An M12 x 1 proximity switch has to sense the edge of a lift carriage at each end of its travel, and this piece holds it to the side of the column, whose 8 mm wall can be used from 20 mm behind the column's front edge. The carriage is a 25 mm thick plate that runs from 39 to 64 mm ahead of that front edge; its side edge stands 5 mm further out than the wall's outer face and may pass the switch by up to 35 mm, so nothing but the switch's face, 2 mm off, may come within 4 mm of it. The yearly need is 120, for a dusty place where the setting must not shift when someone leans on it.

The arm has to step outward past the carriage, then stay put. A folded sheet bracket would flex when leaned on, so I cut the outline, as seen from above, from 25 mm S235 plate by laser, and the step costs nothing extra.

The heel is 20 mm thick and lies flat on the wall. Ahead of the column's front edge the inner face slants out by 10 mm, which leaves 5 mm between arm and carriage. The tip that remains is 10 mm thick, enough thread for the switch, and a thin nut locks its gap.

The M12 x 1 hole lies 51.5 mm ahead of the column's front, at the middle of the carriage plate's thickness. Two 6.6 mm holes, 32 and 56 mm behind the front, take M6 screws into the wall; two of them stop the arm from turning. The cross holes are drilled in a jig. The same piece serves top and bottom.

The part in build123d (millimetres):

```python
"""Switch arm. y = 0 is the column's wall. It holds a limit switch against the edge of the carriage plate."""

from build123d import *

DOWN = (Align.CENTER, Align.CENTER, Align.MAX)
CUT = Mode.SUBTRACT
CLEAR = {4: 4.5, 5: 5.5, 6: 6.6, 8: 9, 10: 11, 12: 13.5}
SENSOR_THREAD = 12
COLUMN_FRONT = 140
LIMIT_SCREWS = (84, 108)
LIMIT_ARM = (10, 20, 25)
RAIL_SEAT = 2
BLOCK_H = 42
BLOCK_SEAT = 1
CARRIAGE_X = COLUMN_FRONT - RAIL_SEAT + BLOCK_H - BLOCK_SEAT
CARRIAGE_T = 25


def at(origin, z=(0, 0, 1), x=None):
    """A place whose z axis points the given way."""
    return Plane(origin, x_dir=x, z_dir=z).location


def drill(places, d, depth):
    """Holes that go down the z axis of each place."""
    with Locations(*places):
        Cylinder(d / 2, depth, align=DOWN, mode=CUT)


def rounded_outline(corners):
    with BuildSketch() as outline:
        Polygon(*[c[:2] for c in corners], align=None)
        for x, y, r in corners:
            if r:
                fillet(outline.vertices().sort_by_distance((x, y, 0))[0], r)
    return outline.sketch


LIMIT_X = CARRIAGE_X + CARRIAGE_T / 2
LIMIT_ARM_HOLES = [at((x, LIMIT_ARM[1], LIMIT_ARM[2] / 2), (0, 1, 0)) for x in (*LIMIT_SCREWS, LIMIT_X)]

(gap, t, high), heel, tip = LIMIT_ARM, LIMIT_SCREWS[0] - 12, LIMIT_X + 14
with BuildPart() as arm:
    extrude(rounded_outline([(heel, 0, 0), (COLUMN_FRONT, 0, 0), (COLUMN_FRONT + gap, gap, 6), (tip, gap, 0), (tip, t, 0), (heel, t, 0)]),
            amount=high, dir=(0, 0, 1))
    drill(LIMIT_ARM_HOLES[:-1], CLEAR[6], t)
    drill(LIMIT_ARM_HOLES[-1:], SENSOR_THREAD, t)

result = arm.part
```
